- Connects two hand-set pivots, so that an electrode holder can be folded to any angle in one plane and stays there by friction.
- Datum: the first pivot's axis. The second is parallel to it, 18 mm away.
- First neighbour: an arm 4 mm thick, tapped M2 right through. Second: a plastic holder 5 mm thick, tapped likewise. Both bear on the same side.
- On the other side, each pivot has a wave washer, 5 mm outside and 0.5 mm high when fitted, under an M2 thumb screw. The screw is 7.5 mm long under its head and should use the holder's full thread.
- Load: 1 N in any direction at the electrode's tip, 32.5 mm beyond the second pivot.
- Four a year; indoors, with occasional saline on the fingers.

Both neighbours bear on one side, so a flat strip does the job. It is cut by laser from 5052 sheet, its two pivot holes are drilled for a true bore, and it is anodised black against saline.

The screws set the thickness. From 7.5 mm the washer takes 0.5 and the holder's thread 5, which leaves 2.0; the strip is 1.9 mm.

Its width is 5.5 mm, so the 5 mm washers bear fully. The ends are round about the pivots, and the overall length is 23.5 mm. The 2.1 mm holes let the screws turn freely.

A slot 9 mm long and 2 mm wide lies midway and stays 2 mm clear of the washers. The worst section is at the first pivot hole: 1 N at 50.5 mm, bending the strip flatwise, gives 50.5 / 2.05 = 25 MPa, far below this alloy's yield.

The part in OpenSCAD (millimetres):

```openscad
// Link.

$fn = 96;

LINK_L = 18;
LINK_W = 5.5;
LINK_T = 1.9;
LINK_SLOT = [9, 2];
LINK_BORE = 2.1;

// A slot along x, centred on the origin; l is between the centres of its ends.
module slot(l, w) {
    hull()
        for (x = [-l / 2, l / 2])
            translate([x, 0])
                circle(d = w);
}

linear_extrude(LINK_T)
    difference() {
        translate([LINK_L / 2, 0])
            difference() {
                slot(LINK_L, LINK_W);
                slot(LINK_SLOT[0] - LINK_SLOT[1], LINK_SLOT[1]);
            }
        for (x = [0, LINK_L])
            translate([x, 0])
                circle(d = LINK_BORE);
    }
```
